- Guides both pistons of a two-stage compressor and carries its valves; 3,000 a year.
- Datum: crank axis (z = 0); x across, y along it.
- Bores: 100 mm at y 40, 54 mm at y -50. Crowns rise to z 232.
- Base: gasket at z 92.5, x ±74.5, y -98 to 104; M8 screws at x ±66, y -72, 4, 80.
- Head: 126 mm wide, y -102 to 115. M8 screws enter 12.7 mm at x 0 and ±53.5, y -92.5 and 105.5, and at x ±53.5, y -16.
- Inlet reeds' 8 mm wide tips, at (53, 26), (53, 54), (32, -50), must stop after 3 mm.
- Reed pins, 3 x 8 mm: (-48, 8), (-48, 72), (-30, -68), (-30, -32).
- Guard bracket: M6 screws at x ±14, z 223.9, on a face at y -108.
- Pressure: 5 and 13 bar at worst. A fan blows along y.

Rings wear the bores and heat must leave them, so I choose cast iron with fins. One sand casting round two cores holds both bores in line, and needs one base joint and one head joint. It is then faced, bored, tapped and honed.

The height is 140.4 mm, which puts the top face 0.9 mm above the crowns. Barrel walls are 5.5 mm; 13 bar loads the small one to only 1.3 x 27 / 5.5 = 6.4 MPa. Six fins, 9 mm deep at a pitch of 16 mm, follow the barrels.

Each bore opens at its foot in a cone, 5 mm wider in radius over 14 mm, which squeezes the rings in as the block is lowered and clears the rods.

The top flange is 18 mm thick, enough for the head screws' 12.7 mm. Its face has three notches, 3 mm deep, whose floors stop the reeds, and four 5 mm deep pin holes. Its front edge is faced and tapped for the guard bracket.

The part in FreeCAD (millimetres):

```python
"""Cylinder. Its base is at z = 0 here, 92.5 mm above the crank axis; x and y are the brief's."""

import math

import FreeCAD as App
import Part
from FreeCAD import Vector

M6 = (6, 1, 5)
M8 = (8, 1.25, 6.8)
THROW, ROD_L, LP_BORE, HP_BORE, LP_Y, HP_Y = 38, 160, 100, 54, 40, -50
CROWN = 34
TOP_GAP = 0.9
DRAFT, STOCK = 1.2, 2.5
CASE_FRONT = -98
CASE_BACK = 104
CASE_TOP = 92
BASE_BOLTS = [(x, y) for x in (-66, 66) for y in (-72, 4, 80)]
THIN_GASKET = 0.5
CYLINDER_Z = CASE_TOP + THIN_GASKET
CYLINDER_H = THROW + ROD_L + CROWN + TOP_GAP - CYLINDER_Z
BORES = [(LP_Y, LP_BORE), (HP_Y, HP_BORE)]
BASE_X, BASE_T, BASE_SEAT, TOP_T, BARREL_WALL, LEAD_IN = 74.5, 12, 17, 18, 5.5, (5, 14)
FIN_DEPTH, FIN_T, FIN_Z, FIN_PITCH, FIN_COUNT = 9, 6.6, 27, 16, 6
HEAD_W, HEAD_L, HEAD_Y, HEAD_CORNER, CROSS_WALL_Y = 126, 217, 6.5, 9.5, -16
HEAD_BOLTS = [(i * (HEAD_W / 2 - HEAD_CORNER), HEAD_Y + k * (HEAD_L / 2 - HEAD_CORNER) if k else CROSS_WALL_Y) for i in (-1, 0, 1) for k in (-1, 0, 1) if i or k]
NOTCH_W = 11.113
NOTCH_DEPTH = 3
HEEL_W = 12
HEEL_EAR = 18
REED_PIN_D = 3
REED_PIN_HOLE = 5
LP_VALVES, HP_VALVES = [(LP_Y + s * 14, -42, 30, 18, 53) for s in (-1, 1)], [(HP_Y, -24, 12, 14, 32)]  # y, reed's root, inlet x, d, reed's tip
VALVES = LP_VALVES + HP_VALVES
STAY_Y = -108
STAY_HOLES = [(-14, 0), (14, 0)]
STAY_TAP = 16
STAY_Z = CYLINDER_H - TOP_T / 2


def drafted(y, z, reach, corner=0):
    """Block that tapers both ways from a parting at x = 0."""
    inset = reach * math.tan(math.radians(DRAFT))
    half = Part.makeWedge(
        z[0], 0, y[0], y[0] + inset, z[0] + inset,
        z[1], reach, y[1], y[1] - inset, z[1] - inset,
    )
    if corner:
        edges = [
            e for e in half.Edges
            if all(abs(v.Y - reach) < 1e-6 for v in e.Vertexes)
            and abs(e.Vertexes[0].Z - e.Vertexes[1].Z) < 1e-6
        ]
        half = half.makeFillet(corner, edges)
    both = half.fuse(half.mirror(Vector(0, 0, 0), Vector(0, 1, 0)))
    # the wedge narrows along y: turn y to x, z to y and x to z
    return both.rotated(Vector(0, 0, 0), Vector(1, 1, 1), -120)


def drilled_depth(thread, depth):
    return depth + 3 * thread[1]


def tapped(thread, depth):
    """Room of a tapped hole, from z = 0 down, with the drill's run-out and point."""
    r, core, end = thread[0] / 2, thread[2] / 2, drilled_depth(thread, depth)
    point = 0.6 * core
    return Part.makeCylinder(r, depth + 1, Vector(0, 0, -depth)).multiFuse([
        Part.makeCylinder(core, end - depth, Vector(0, 0, -end)),
        Part.makeCone(0, core, point, Vector(0, 0, -end - point)),
    ])


def cylinder_outside():
    extra = STOCK + 1.5
    fins = []
    parts = []
    for y, bore in BORES:
        r = bore / 2 + BARREL_WALL
        fins.append(Part.makeCylinder(r + FIN_DEPTH, 2 * FIN_T, Vector(0, y, -FIN_T)))
        parts.append(Part.makeCylinder(r, CYLINDER_H, Vector(0, y, 0)))
    fin = fins[0].fuse(fins[1]).common(drafted((-150, 150), (-FIN_T / 2, FIN_T / 2), 70))
    parts.append(drafted((CASE_FRONT, CASE_BACK), (-extra, BASE_T + 3.3), BASE_X, corner=6))
    parts.append(
        drafted((STAY_Y - extra, HEAD_Y + HEAD_L / 2 + 1), (CYLINDER_H - TOP_T, CYLINDER_H + extra), HEAD_W / 2, corner=HEAD_CORNER)
    )
    for i in range(FIN_COUNT):
        parts.append(fin.translated(Vector(0, 0, FIN_Z + i * FIN_PITCH)))
    return Part.makeBox(32, 60, CYLINDER_H, Vector(-16, -30, 0)).multiFuse(parts)


def cylinder_bore(bore):
    """A bore with the cast cone that leads the rings in and clears the rod."""
    r, (flare, height) = bore / 2, LEAD_IN
    lead_in = Part.makeCone(r + flare, r, height)
    return lead_in.fuse(Part.makeCylinder(r, CYLINDER_H - height, Vector(0, 0, height)))


def reed_pins(valves):
    """The two pins, shut in between cylinder and valve plate, that locate one stage's inlet reeds by their heel."""
    x = valves[0][1] - HEEL_W / 2
    return [(x, valves[0][0] - HEEL_EAR), (x, valves[-1][0] + HEEL_EAR)]


REED_PINS = reed_pins(LP_VALVES) + reed_pins(HP_VALVES)


def reed_notches():
    """Room for the inlet reeds' tips, which stop on its floor."""
    notches = []
    r = NOTCH_W / 2
    for y, *_, tip in VALVES:
        x = tip - NOTCH_W + 2
        a, b = Vector(x - r, y - r, CYLINDER_H), Vector(x + r, y - r, CYLINDER_H)
        c, d = Vector(x + r, y + r, CYLINDER_H), Vector(x - r, y + r, CYLINDER_H)
        outline = Part.Wire([
            Part.LineSegment(a, b).toShape(),
            Part.Arc(b, Vector(x + 2 * r, y, CYLINDER_H), c).toShape(),
            Part.LineSegment(c, d).toShape(),
            Part.Arc(d, Vector(x - 2 * r, y, CYLINDER_H), a).toShape(),
        ])
        notches.append(Part.Face(outline).extrude(Vector(0, 0, -NOTCH_DEPTH)))
    return notches


# base, top and the guard stay's seat are faced
block = cylinder_outside().common(Part.makeBox(300, 300, CYLINDER_H, Vector(-150, STAY_Y, 0)))

stay_hole = tapped(M6, STAY_TAP).rotated(Vector(0, 0, 0), Vector(1, 0, 0), 90)
for x, z in STAY_HOLES:
    block = block.cut(stay_hole.translated(Vector(x, STAY_Y, STAY_Z + z)))

for y, bore in BORES:
    block = block.cut(cylinder_bore(bore).translated(Vector(0, y, 0)))

for x, y in BASE_BOLTS:
    block = block.cut(Part.makeCylinder(4.5, BASE_T, Vector(x, y, 0)))
for x in (-BASE_X, BASE_X):  # seats of the screws
    block = block.cut(Part.makeBox(2 * BASE_SEAT, 300, 4, Vector(x - BASE_SEAT, -150, BASE_T)))

for x, y in HEAD_BOLTS:
    block = block.cut(Part.makeCylinder(M8[0] / 2, TOP_T + 1, Vector(x, y, CYLINDER_H - TOP_T - 1)))
for x, y in REED_PINS:
    block = block.cut(
        Part.makeCylinder(REED_PIN_D / 2 + 0.05, REED_PIN_HOLE, Vector(x, y, CYLINDER_H - REED_PIN_HOLE))
    )
for notch in reed_notches():
    block = block.cut(notch)

result = block.removeSplitter()
Part.show(result)
```
